Coolant returning from a customer's laser enters our chiller here. Outside, the piece takes a 1/2 NPT male fitting, which users may change. Inside, it takes a hose of 12 mm bore that needs 20 mm of grip.

It is fixed through a square flange, 4 mm thick with a 26.1 mm bore, which lies against the inner face of the 1.5 mm rear panel. The panel's hole is 27 mm. Port and flange are joined for good and must not turn against each other when a fitting is tightened. The mouth should stand a few millimetres outside the panel.

Coolant is half water and half glycol at 0 to 45 °C, designed for 1 bar, and insulating sleeve will cover the part inside the cabinet. Hoses are pushed on with up to 50 N. We need 2,000 a year.

The port is round throughout, so it is turned from bar. Free-cutting brass stands glycol, takes a clean pipe thread and can be silver-brazed to the flange, which locks it against turning.

The nose is 26 mm in diameter and 8.5 mm long. Behind it the body steps up to 28 mm, and the flange seats on that step, so a push on the hose is carried by the shoulder, and a pull by the braze. With the flange against the panel, the mouth stands 3 mm outside it.

The thread is 14 mm deep in a hole drilled to 19 mm, which leaves the tap 5 mm to run out. The nose still has more than 2 mm of wall round the thread. The body is a plain cylinder, which suits the insulating sleeve.

The hose tail is 12 mm in diameter and 22 mm long, with a 13 mm bead. Its 9 mm bore leaves a wall of 1.5 mm.

CAD program (build123d, mm):

```python
"""Port. 1/2 NPT female to hose tail."""

from math import radians, tan
from build123d import *

NPT_HALF = (20.4, 1.814)  # 1/2 NPT, 21.3 at the mouth and cut on its taper, is drawn plain at its small end
PORT_D, PORT_NOSE, PORT_BODY, PORT_THREAD, PORT_DRILL = 28, (26, 8.5), 26, 14, (18.3, 19)
BARB_D = 12
BARB_L = 22
BARB_BORE = 9
CUT = Mode.SUBTRACT


def rounds(plane, points, d, depth, mode=Mode.ADD, taper=0):
    """Round bosses or holes from a plane."""
    pin = revolved([(0, 0), (d / 2, 0), (d / 2 - abs(depth) * tan(radians(taper)), depth), (0, depth)])
    add([plane.location * Pos(at) * pin for at in points], mode=mode)


def turned(outline, place=Location(), mode=Mode.ADD):
    """An outline of (radius, z), revolved."""
    with BuildPart(mode=Mode.PRIVATE) as body:
        with BuildSketch(Plane.XZ):
            Polygon(*outline, align=None)
        revolve(axis=Axis.Z)
    add(place * body.part, mode=mode)


def revolved(outline):
    with BuildPart() as piece:
        turned(outline)
    return piece.part


def barb(root, length=BARB_L, d=BARB_D):
    """Outline of a beaded hose tail, from its root to its tip."""
    r, tip = d / 2, root + length
    return [(r, root), (r, tip - 6), (r + 0.5, tip - 4), (r + 0.5, tip - 3), (r - 0.3, tip)]


def port_outline(extra=0, body=PORT_BODY):
    r, nose, body = PORT_NOSE[0] / 2, PORT_NOSE[1] + extra, body + extra
    return [(r - 0.5, 0), (r, 0.5), (r, nose), (PORT_D / 2, nose), (PORT_D / 2, body - 1), (PORT_D / 2 - 1, body), *barb(body)]


extra = 0
body = PORT_BODY

with BuildPart() as port:
    turned([(BARB_BORE / 2, 0), *port_outline(extra, body), (BARB_BORE / 2, body + extra + BARB_L)])
    rounds(Plane.XY, [(0, 0)], *PORT_DRILL, CUT)
    rounds(Plane.XY, [(0, 0)], NPT_HALF[0], PORT_THREAD, CUT)

result = port.part
```
